Apart from what sits on the door, the equipment of a wall-mounted switch panel, up to 15 kg, is wired on one carrier outside the cabinet and then lifted in through a 350 x 550 mm opening. From the opening's centre, it hangs on M8 studs at (±157, ±235) with its rear 12 mm off the cabinet's back, must leave a socket's way to wall bolts at (±167.5, ±268), and passes a stud that hangs at x = -95 down to y = 257. It takes M5 screws for two contactors on 114 mm squares about (-104, 26) and (38, 26), rail brackets at x = -115, -21 and 129, y = -160 and -138, a rail at x = -107, -7 and 93, y = 228, an earth bar at (-95, -240) and (55, -240), and a bar support at (110.5, 64) and (157.5, 64), besides nine M4 duct screws at x = -145, 0 and 145, y = -106, at x = -138, -23 and 92, y = 158, and at x = 132, y = -67, 88 and 243; all are driven from the front, 2,000 panels a year.

At 346 x 526 mm the plate passes the opening with 2 mm each side. The sheet is 2.28 mm galvanised steel, which needs no paint and so gives bare metal for earthing. The long edges fold back 11 mm and stiffen it; they stay 3 mm clear of the cabinet's back.

Nobody can hold a nut behind a mounted plate, so all 30 screws go into the plate itself. The sheet alone gives an M5 screw 2.28 / 0.8 = 2.9 turns. Drawing a 2.1 mm collar before tapping gives 5.5. A turret punch makes holes, collars and threads in one setting, and the brake then folds both rims.

The corners are cut back 18 mm, which leaves 12.5 mm beside each wall bolt's axis for a socket. A notch in the top edge passes the hanging stud even when the plate goes in level. Pairs of 5.5 mm holes take cable ties.

The part in CadQuery (millimetres):

```python
"""Mounting plate. The front face lies on z = 0."""

import cadquery as cq

STAY_X = -95
PLATE_W, PLATE_H, PLATE_T, PLATE_R, PLATE_RIM = 346, 526, 2.28, 2, 11
STUD_X, STUD_Y, PLATE_NOTCH, PLATE_NOTCH_R = 157, 235, 18, 4
PLATE_COLLARS = {4: 1.7, 5: 2.1}  # height of the collar drawn for each thread
PAIR_X, PAIR_Y, PAIR_PITCH = -33, 26, 142  # generator contactor left, mains right
CONTACTOR_XS = (PAIR_X - PAIR_PITCH / 2, PAIR_X + PAIR_PITCH / 2)
POWER_RAIL = (7, -149)
BRACKET_PITCH = 150
BRACKET_SCREWS = [(-28, -11), (-28, 11)]
CONTROL_RAIL = (-7, 228)
CONTROL_RAIL_PITCH = 100
RISER_X = 132
BARS_X = 134
DUCT_SCREW_END = 25
CROSS_DUCT_X, UPPER_Y, CROSS_DUCT_L = -23, 158, 280
LOWER_Y = -106
TAP_DUCT_L = 340
RISER_Y, RISER_L = 88, 360  # upright duct
EARTH_BAR = (-20, -240)
EARTH_FIX_X = 75
SUPPORT_Y = 52
SUPPORT_SCREWS = [(-23.5, 12), (23.5, 12)]
FOOT_XY = 57
CLEARANCES = {4: 4.5, 5: 5.5, 8: 9}  # ISO 273, medium
TIE_HOLE = 5.5
TIE_HOLE_PITCH = 12
LOOM_X = -137
LOOM_TIE_Y = 197
SPINE_X, SPINE_TIE_YS, COIL_TIE_X, COIL_WIRE_Y = -8, (119, -50), 48, -72  # AC to the contactors; ties above and below them, and on each side for a coil's wires
SIDES = (-1, 1)


def corners(x, y):
    return [(i * x, j * y) for i in SIDES for j in SIDES]


def row(count, pitch):
    return [(k - (count - 1) / 2) * pitch for k in range(count)]


def spread(place, spots):
    return [(place[0] + x, place[1] + y) for x, y in spots]


def duct_screws(length):
    return row(3, length / 2 - DUCT_SCREW_END)


def notches(w, h, depth, spots):
    return (
        cq.Workplane("XY")
        .pushPoints(spots)
        .rect(w, h)
        .extrude(-depth)
        .edges("|Z")
        .fillet(PLATE_NOTCH_R)
    )


def collars(body, d, sheet, high, spots):
    """Threads in collars that are drawn from the sheet."""
    return (
        body.copyWorkplane(cq.Workplane("XY", origin=(0, 0, -sheet)))
        .pushPoints(spots)
        .circle((d + sheet) / 2)
        .extrude(-high)
        .copyWorkplane(cq.Workplane("XY"))
        .pushPoints(spots)
        .hole(d)
    )


EARTH_FIXINGS = spread(EARTH_BAR, [(-EARTH_FIX_X, 0), (EARTH_FIX_X, 0)])
AC_TIES = [(LOOM_X, LOOM_TIE_Y), (SPINE_X, SPINE_TIE_YS[0])]
DC_TIES = [(LOOM_X - TIE_HOLE_PITCH, LOOM_TIE_Y), *((PAIR_X, y) for y in SPINE_TIE_YS)]
COIL_TIES = [(PAIR_X + s * COIL_TIE_X, COIL_WIRE_Y) for s in SIDES]
TIE_HOLES = sorted(
    {(x + dx, y) for x, y in AC_TIES + DC_TIES for dx in row(2, TIE_HOLE_PITCH)}
    | {(x, y + dy) for x, y in COIL_TIES for dy in row(2, TIE_HOLE_PITCH)}
)
FOOT_SCREWS = [p for x in CONTACTOR_XS for p in spread((x, PAIR_Y), corners(FOOT_XY, FOOT_XY))]
FOOT_SCREWS += spread((BARS_X, SUPPORT_Y), SUPPORT_SCREWS)
BRACKET_FIXINGS = [
    (POWER_RAIL[0] + x + (-sx if x < 0 else sx), POWER_RAIL[1] + sy)
    for x in row(3, BRACKET_PITCH)
    for sx, sy in BRACKET_SCREWS
]
CONTROL_RAIL_FIXINGS = spread(CONTROL_RAIL, [(x, 0) for x in row(3, CONTROL_RAIL_PITCH)])
DUCT_FIXINGS = (
    spread((0, LOWER_Y), [(x, 0) for x in duct_screws(TAP_DUCT_L)])
    + spread((CROSS_DUCT_X, UPPER_Y), [(x, 0) for x in duct_screws(CROSS_DUCT_L)])
    + spread((RISER_X, RISER_Y), [(0, y) for y in duct_screws(RISER_L)])
)
PLATE_THREADS = {5: FOOT_SCREWS + BRACKET_FIXINGS + CONTROL_RAIL_FIXINGS + EARTH_FIXINGS, 4: DUCT_FIXINGS}

inside = (
    cq.Workplane("XY", origin=(0, 0, -PLATE_RIM))
    .box(PLATE_W - 2 * PLATE_T, PLATE_H, PLATE_RIM - PLATE_T, centered=(True, True, False))
    .edges("|Y and >Z")
    .fillet(PLATE_R)
)
plate = (
    cq.Workplane("XY", origin=(0, 0, -PLATE_RIM))
    .box(PLATE_W, PLATE_H, PLATE_RIM, centered=(True, True, False))
    .edges("|Y and >Z")
    .fillet(PLATE_R + PLATE_T)
    .cut(inside)
    .cut(notches(2 * PLATE_NOTCH, 2 * PLATE_NOTCH, PLATE_RIM, corners(PLATE_W / 2, PLATE_H / 2)))  # way to the wall bolts
    .cut(notches(PLATE_NOTCH, 2 * PLATE_NOTCH, PLATE_T, [(STAY_X, PLATE_H / 2)]))  # passes the hanging stud
    .copyWorkplane(cq.Workplane("XY"))
    .pushPoints(corners(STUD_X, STUD_Y))
    .hole(CLEARANCES[8])
    .copyWorkplane(cq.Workplane("XY"))
    .pushPoints(TIE_HOLES)
    .hole(TIE_HOLE)
)
for d, places in PLATE_THREADS.items():
    plate = collars(plate, d, PLATE_T, PLATE_COLLARS[d], places)

result = plate
```
